- Carries the magnet ring and the encoder ring of a steering motor on its hollow steel shaft.
- All heights are from the motor's underside, along the shaft.
- Shaft: seat 54.04 mm in diameter above a 58 mm collar at z = 26; a circlip sits at z = 52. A 6 x 6 x 20 mm key, centred at z = 39, stands 2.5 mm out of the seat.
- Magnet ring: bore 98 mm, z = 29 to 58.
- Encoder ring: bore 83 mm, outside 93 mm, z = 11 to 15.
- A fixed bearing boss, 74 mm across, rises inside the encoder ring to z = 20. A fixed guard with a 95 mm bore surrounds the ring from z = 10.8 to 21.8.
- Torque: 16 N m peak, both ways, at up to 100 rpm.
- Dry inside the motor; from -25 °C to about 100 °C when working hard.
- 3,000 a year.

Three diameters must run true to each other with a fixed boss standing between two of them. That gives a cup shape with thin rims, which die-casts well in A380. Bore and magnet seat are turned together, then the encoder seat.

The bore is 54.00 mm, so the hub is shrunk on by 0.04 mm. Aluminium outgrows steel by about 0.0005 mm per degree at this diameter, and the grip is gone some 75 degrees above room temperature. The key therefore carries the torque: 16,000 / 27 = 593 N, about 19 MPa on its flank.

The keyway would leave only 2.4 mm of the bore's wall. A cast lug brings that to about 6 mm and carries the hoop force round.

A 4 mm disc joins the bore to the magnet rim, which has a shoulder at z = 29. Below it a nose reaches down to the encoder seat. It clears the bearing boss by about 2 mm, and the guard by more.

The model, in CadQuery:

```python
"""Rotor hub."""

import math
import cadquery as cq

DRAFT = 1.5
STOCK = 0.5  # left on cast faces that are machined
LEAD = 0.5  # lead-in chamfer
HUB_SEAT_D = 54
STACK = 25
STACK_Z = 31
ROTOR_BORE, ROTOR_Z = 98, 29
HUB_FROM, HUB_TO, HUB_LUG_D, HUB_LUG_X = 26, 52, 28, 22
KEY_W = 6
KEY_SUNK = 3.5
ENCODER_BORE = 83
ENCODER_Z = 11
ENCODER_H = 4


def lean(height, draft=DRAFT):
    return abs(height) * math.tan(math.radians(draft))


def turned(points):
    """A closed outline of (radius, z) points, revolved about the z axis."""
    return cq.Workplane("XZ").polyline(points).close().revolve(360, (0, 0, 0), (0, 1, 0))


def round_corners(body, radii, fillet):
    """Fillet the circular edges that have the given radii."""
    return body.edges("%CIRCLE").filter(lambda e: round(e.radius(), 3) in radii).fillet(fillet)


HUB_RIM_TO, MAGNET_SEAT_R, ENCODER_SEAT_R = STACK_Z + STACK, ROTOR_BORE / 2 - 0.02, ENCODER_BORE / 2 - 0.03
HUB_BORE = [(37, HUB_TO), (HUB_SEAT_D / 2 + LEAD, HUB_TO), (HUB_SEAT_D / 2, HUB_TO - LEAD), (HUB_SEAT_D / 2, HUB_FROM - 1)]
HUB_RIM = [(44, HUB_RIM_TO), (MAGNET_SEAT_R - LEAD, HUB_RIM_TO), (MAGNET_SEAT_R, HUB_RIM_TO - LEAD), (MAGNET_SEAT_R, ROTOR_Z), (54, ROTOR_Z)]
HUB_NOSE = [(38, ENCODER_Z), (ENCODER_SEAT_R - LEAD, ENCODER_Z), (ENCODER_SEAT_R, ENCODER_Z + LEAD), (ENCODER_SEAT_R, ENCODER_Z + ENCODER_H), (46, ENCODER_Z + ENCODER_H)]
HUB_FACE = [(33, HUB_FROM), (HUB_SEAT_D / 2 + 0.8, HUB_FROM), (HUB_SEAT_D / 2 - 0.2, HUB_FROM + 1)]
HUB_KEYWAY = HUB_SEAT_D / 2 + KEY_W - KEY_SUNK + 0.3


def hub_casting():
    casting = turned([(26.1, HUB_FROM - STOCK), (32, HUB_FROM - STOCK), (32.5, HUB_FROM), (38.4, HUB_FROM), (39, ENCODER_Z - STOCK), (41.9, ENCODER_Z - STOCK), (42.1, 14.5), (43.6, 14.5),
                      (44, HUB_FROM), (52.3, HUB_FROM), (52.5, ROTOR_Z + STOCK), (49.9, ROTOR_Z + STOCK), (49.4, HUB_RIM_TO + STOCK), (45.7, HUB_RIM_TO + STOCK), (45, ROTOR_Z + 1),
                      (32.8, ROTOR_Z + 1), (32.2, HUB_TO + STOCK), (26.7, HUB_TO + STOCK)])
    casting = round_corners(casting, (38.4, 44), 1)
    casting = round_corners(casting, (45, 32.8), 1.5)

    # a lug carries the hoop force round the keyway
    lug_h = HUB_TO + STOCK - ROTOR_Z
    lug = cq.Workplane(obj=cq.Solid.makeCone(HUB_LUG_D / 2 + lean(lug_h), HUB_LUG_D / 2, lug_h, cq.Vector(HUB_LUG_X, 0, ROTOR_Z)))
    lug = lug.cut(cq.Workplane("XY", origin=(0, 0, HUB_FROM)).circle(HUB_SEAT_D / 2 + 2).extrude(HUB_RIM_TO - HUB_FROM))
    return casting.union(lug)


keyway = cq.Workplane("XY", origin=(HUB_KEYWAY / 2, 0, HUB_FROM)).box(HUB_KEYWAY, KEY_W, HUB_TO - HUB_FROM, centered=(True, True, False))

result = (
    hub_casting()
    .cut(turned([*HUB_BORE, (20, HUB_FROM - 1), (20, HUB_TO + 1), (HUB_BORE[0][0], HUB_TO + 1)]))
    .cut(turned([*HUB_RIM, (54, HUB_RIM_TO + 1), (44, HUB_RIM_TO + 1)]))
    .cut(turned([*HUB_NOSE, (46, ENCODER_Z - 1), (38, ENCODER_Z - 1)]))
    .cut(turned([*HUB_FACE, (20, HUB_FROM + 1), (20, HUB_FROM - 1), (33, HUB_FROM - 1)]))
    .cut(keyway)
)
```
